Four of these hold a 200 mm silicon wafer by its back on a thin robot blade. They are the only things that touch it. That makes 400 a year.

- Seat: a round pocket in the blade, 12.8 mm across and 0.9 mm deep, bonded with conductive glue.
- Vacuum arrives through a groove 4 mm wide that reaches the middle of the pocket's floor.
- The wafer must be carried clear of the blade, but no more than 0.5 mm above it, as the blade enters between stacked wafers.
- Grip: at least 3 N each, at 48 kPa below ambient.
- Static charge must drain slowly from the wafer into the blade.
- No particles, no scratches, no outgassing; ISO class 3 room, wiped with isopropanol.

The material comes first: PEEK in its static-dissipative grade drains charge slowly, withstands isopropanol and sheds little. At this size it is turned from rod and parted off.

The pad is a disc 12.7 mm across, with 0.1 mm of play in the pocket for glue. It is 1.2 mm high and so stands 0.3 mm above the blade. A cup 10 mm across and 0.3 mm deep faces the wafer. At 48 kPa its 78.5 mm² pull with 3.8 N.

The rim round the cup is 1.35 mm wide. It seals on the wafer's back and spreads the grip to about 0.08 MPa. A 3 mm hole through the middle meets the 4 mm groove, with a little room for error in placing. The rims are finished by lapping all four together in the blade, because the wafer needs them in one plane.

The part in build123d (millimetres):

```python
"""Vacuum pad."""

from build123d import *

UP = Vector(0, 0, 1)
DOWN = Vector(0, 0, -1)
ZERO = Vector(0, 0, 0)
CUT = Mode.SUBTRACT
PAD_D = 12.7
PAD_SUNK = 0.9
PAD_PROUD = 0.3
PAD_CUP = (10, 0.3)
PAD_BORE = 3


def on(point, way, x=None):
    """A place whose z points along way."""
    return Location(Plane(origin=point, x_dir=x, z_dir=way))


def rod(d, length, start=ZERO, way=UP, mode=Mode.ADD):
    with Locations(on(start, way)):
        Cylinder(d / 2, length, align=(Align.CENTER, Align.CENTER, Align.MIN), mode=mode)


def bore(d, depth, start=ZERO, way=UP):
    rod(d, depth, start, way, CUT)


height = PAD_SUNK + PAD_PROUD
with BuildPart() as part:
    rod(PAD_D, height)
    bore(*PAD_CUP, UP * height, DOWN)  # the rim seals on the wafer's back
    bore(PAD_BORE, height)

result = part.part
```
